- Carries one end of a rod or link on a single lug, at five pivots of a robot arm.
- Datum: the middle plane of the link's eye.
- The lug lies from 35 to 85 mm to one side. Its bore is 42 mm, and its outer face has four M6 threads on a 60 mm circle.
- Two taper roller bearings with 40 mm bores sit in the eye, the backs of their inner rings 22 mm either side of the datum. The rings must slide on, so that a cap can set their play.
- That cap covers the pin's free end. It bears on a 0.5 mm shim whose outer face is 30.5 mm from the datum, and has three holes for M6 screws on a 20 mm circle.
- A loose spacer with a 40.1 mm bore fills the 13 mm between the lug and the nearer inner ring.
- Worst load: 18.6 kN across the pin at the datum, from a spring unit, rising and falling with every arm movement.
- Fitted by hand. 2,000 a year.

The pin is a cantilever: 18.6 kN acts 35 mm from the lug. That is 650 N m on a 40 mm section, or 104 MPa, repeated with every move. Tempered 42CrMo4 bears this with a good margin, and turning from bar needs no tool of its own.

The bearing journal is 39.98 mm and the lug journal 41.98 mm, so the pin and both inner rings go on by hand. The step between them lies 1 mm inside the lug. A spacer under the first bearing can then rest on the lug's face and not on the step.

A head of 76 x 10 mm lies on the lug's outer face. Four counterbored M6 screws keep the pin from turning or creeping out, and their heads are sunk. The free end stops at 30 mm, which leaves the shim its 0.5 mm. Three M6 threads, 16 mm deep, draw the cap against the bearing.

The model, in build123d:

```python
"""Link pin."""

import math
from collections import namedtuple
from build123d import *

DRAFT = 1.5
SLIDE = 0.02
RING_FIT = 0.03
LEAD = 0.8
PITCH = {3: 0.5, 4: 0.7, 5: 0.8, 6: 1, 8: 1.25, 10: 1.5, 12: 1.75, 16: 2, 20: 2.5, 24: 3}
CLEAR = {3: 3.4, 4: 4.5, 5: 5.5, 6: 6.6, 8: 9, 10: 11, 12: 13.5, 16: 17.5, 20: 22}
HEAD = {3: 5.5, 4: 7, 5: 8.5, 6: 10, 8: 13, 10: 16, 12: 18, 16: 24, 20: 30}  # ISO 4762
UP, DOWN, NEAR, FAR, REAR, FRONT = (Vector(v) for v in ((0, 0, 1), (0, 0, -1), (0, -1, 0), (0, 1, 0), (1, 0, 0), (-1, 0, 0)))
Pad = namedtuple("Pad", "at out d")  # a faced boss
Seat = namedtuple("Seat", "at out d depth fit", defaults=[True])  # H7 with a lead-in, or a plain bore
Holes = namedtuple("Holes", "points out d depth thread sink pitch pointed", defaults=[0, None, None, False])  # thread: tapped depth; sink: counterbore; pointed: with the drill's cone
Turned = namedtuple("Turned", "start outside inside", defaults=[()])  # steps (diameter, z where it ends)


def polar(r, angle):
    return r * math.cos(math.radians(angle)), r * math.sin(math.radians(angle))


def taper(height):
    return abs(height) * math.tan(math.radians(DRAFT))


def facing(at, out):
    out = Vector(out)
    return Plane(Vector(at), x_dir=REAR if abs(out.X) < 1e-6 else UP.cross(out), z_dir=out)


def ring(at, out, circle, count, start=0.0):
    return [facing(at, out).from_local_coords(polar(circle / 2, start + 360 * k / count)) for k in range(count)]


def tapped(points, out, size, thread):
    """Blind holes, drilled three pitches past the thread."""
    return Holes(points, out, size, thread + math.ceil(3 * PITCH[size]), thread)


def sunk(points, out, size, depth):
    """Clearance holes, counterbored for cap screws."""
    return Holes(points, out, CLEAR[size], depth, sink=(HEAD[size] + (1 if size < 12 else 2), size + 0.5))


class Eye(namedtuple("Eye", "bore od wide land seal width shoulder grip", defaults=[RING_FIT])):
    @property
    def cone(self):
        """From the eye's middle to the back of each inner ring."""
        return self.width / 2 - self.seal - 1

    def features(self, x, y, boss):
        half, cup = self.width / 2, self.cone - self.wide
        sides = [f for s in (1, -1) for f in (Pad((x, y, s * half), UP * s, boss), Seat((x, y, s * half), UP * s, self.od - self.grip, half - cup))]
        return sides + [Seat((x, y, s * cup), UP * s, self.shoulder, cup + 0.5, False) for s in (1, -1)]


LINK_EYE = Eye(40, 68, 19, 50, 8, 62, 60)  # 32008
LUG, LUG_FACE, LUG_BORE, LINK_PIN_PCD = 50, 35, 42, 20  # a link's lug: thickness, and its face from the eye's middle
LINK_HEAD_D, LINK_HEAD_T, LINK_HEAD_SCREWS = 76, 10, (60, 4, 45)  # circle, count, first angle
LINK_PIN_END = 30
LINK_PIN = Turned(-LUG_FACE - LUG - LINK_HEAD_T, [(LINK_HEAD_D, -LUG_FACE - LUG), (LUG_BORE - SLIDE, -LUG_FACE - 1), (LINK_EYE.bore - SLIDE, LINK_PIN_END)])
LINK_PIN_HOLES = [tapped(ring((0, 0, LINK_PIN_END), UP, LINK_PIN_PCD, 3), UP, 6, 16), sunk(ring((0, 0, LINK_PIN.start), DOWN, *LINK_HEAD_SCREWS), DOWN, 6, LINK_HEAD_T)]


def rounded_ends(solid, ends, edge):
    rim = [e for e in solid.edges() if any(abs(e.start_point().Z - z) + abs((e @ 0.5).Z - z) < 1e-4 for z in ends)]
    return solid.fillet(edge, rim) if edge else solid


def boss(x, y, r, z0, z1, parting, edge=0.0):
    """A round cast boss, drafted both ways from its parting."""
    outline = [(0, 0, z0), *[(r - taper(z - parting), 0, z) for z in sorted({z0, parting, z1})], (0, 0, z1)]
    return Pos(x, y) * Rot(0, 0, 97) * rounded_ends(Solid.revolve(Face(Wire.make_polygon(outline)), 360, Axis.Z), {z0, z1} - {parting}, edge)


def step_points(start, steps, inside=False):
    """(radius, z) along turned steps, with a lead-in on outer corners over 21 mm across where the diameter changes by more than 3 mm."""
    points, sign, beyond = [], -1 if inside else 1, math.inf if inside else 0
    for k, (d, end) in enumerate(steps):
        before, after = steps[k - 1][0] if k else beyond, steps[k + 1][0] if k + 1 < len(steps) else beyond
        r, edge = d / 2, d / 2 - sign * LEAD
        points += [(edge, start), (r, start + LEAD)] if d > 21 and sign * (d - before) > 3 else [(r, start)]
        points += [(r, end - LEAD), (edge, end)] if d > 21 and sign * (d - after) > 3 else [(r, end)]
        start = end
    return points


def half_section(points):
    return Face(Wire.make_polygon([(r, 0, z) for r, z in points]))


def turn(piece):
    """Revolves the steps of a turned piece in the part being built."""
    end = piece.outside[-1][1]
    revolve(half_section([(0, piece.start), *step_points(piece.start, piece.outside), (0, end)]), Axis.Z)
    bore(piece.start, piece.inside)


def bore(start, steps):
    run = []
    for point in [*step_points(start, steps, True), (0, 0)]:
        if point[0] > 0:
            run.append(point)
        elif run:
            revolve(half_section([(0, run[0][1]), *run, (0, run[-1][1])]), Axis.Z, mode=Mode.SUBTRACT)
            run = []


def machine(features):
    """Cuts seats and holes out of the part being built. Pads are drawn at their finished size."""
    for f in features:
        if isinstance(f, Seat):
            r, places, point = f.d / 2, [f.at], 0
            wall = ([(r + LEAD, 0), (r, -LEAD)] if f.fit else [(r, 0)]) + [(r, -f.depth)]
        elif isinstance(f, Holes):
            r, places = f.d / 2, f.points
            wall = [(f.sink[0] / 2, 2), (f.sink[0] / 2, -f.sink[1]), (r, -f.sink[1])] if f.sink else [(r, 2)]
            if 0 < f.thread < f.depth:
                core = r - (f.pitch or PITCH[f.d]) / 2
                wall += [(r, -f.thread), (core, -f.thread), (core, -f.depth)]
            else:
                wall += [(r, -f.depth)]
            point = 0.6 * wall[-1][0] if f.pointed else 0
        else:
            continue
        tool = Solid.revolve(half_section([(0, wall[0][1]), *wall, (0, -f.depth - point)]), 360, Axis.Z)
        add([facing(p, f.out) * tool for p in places], mode=Mode.SUBTRACT)


steps = LINK_PIN
holes = LINK_PIN_HOLES

with BuildPart() as piece:
    turn(steps)
    machine(holes)

result = piece.part
```
